In a mobile robot a 10 kg battery, 170 mm wide, slides lengthwise on runners, with its underside 12 mm and its top 152 mm above the steel floor plate. Two of these parts, 600 a year, must guide it sideways as it slides and keep it down when a jolt lifts it with up to its own weight, 98 N between them. M5 threads wait in the plate 100 mm to each side of the centreline, walls stand at 112 mm, and the screws are driven from above.

A fixed hoop over the battery does both jobs and leaves the way in and out free. I bend it from 25 x 2 mm flat bar in DC01. The legs are too long for our press brake, so it is formed as bar, not folded from a blank.

Inside it measures 174 mm across and 154 mm high, which leaves 2 mm of play on each side and above. The feet turn outward, where a key reaches the screws, and end at 109 mm, 3 mm short of the walls. Their 5.5 mm holes sit over the threads.

Half of the jolt is 49 N. On the crown, taken as a free beam, it gives 49 x 176 / 4 = 2.2 N m, or 129 MPa, which the steel stands. Zinc plating keeps off rust.

CAD program (OpenSCAD, mm):

```openscad
// Battery strap.

$fn = 96;

CLEAR_5 = 5.5;  // clearance hole
SHEET = 2;      // the bar's thickness
BEND_R = 2;     // inner bend radius
MID = SHEET / 2;
BATTERY_W = 170;
BATTERY_H = 140;
BATTERY_PLAY = 2;
RUNNER_H = 12;
STRAP_W = 25;
STRAP_X = 100;
STRAP_FOOT = 109;

eps = 0.01;

function arc(centre, r, from, to, steps = $fn / 4) =
    [for (i = [0 : steps])
        let (a = from + (to - from) * i / steps)
        centre + r * [cos(a), sin(a)]];

function reversed(points) =
    [for (i = [len(points) - 1 : -1 : 0]) points[i]];

// One face of the bar, from the brim to the middle of the crown,
// at the distance d outside its middle line.
function hat_side(brim, leg, foot, crown, d) =
    let (r = BEND_R + MID)
    concat(
        [[brim, foot + d]],
        arc([leg + r, foot + r], r - d, 270, 180),
        arc([leg - r, crown - r], r + d, 0, 90),
        [[0, crown + d]]
    );

// The section of a strap with two feet.
module hat(brim, leg, foot, crown) {
    for (i = [0, 1])
        mirror([i, 0])
            polygon(concat(
                hat_side(brim, leg, foot, crown, MID),
                reversed(hat_side(brim, leg, foot, crown, -MID))
            ));
}

module strap() {
    difference() {
        rotate([90, 0, 0])
            linear_extrude(height = STRAP_W, center = true)
                hat(STRAP_FOOT,
                    BATTERY_W / 2 + BATTERY_PLAY + MID,
                    MID,
                    RUNNER_H + BATTERY_H + BATTERY_PLAY + MID);
        for (x = [-STRAP_X, STRAP_X])
            translate([x, 0, -eps])
                cylinder(h = SHEET + 2 * eps, d = CLEAR_5);
    }
}

strap();
```
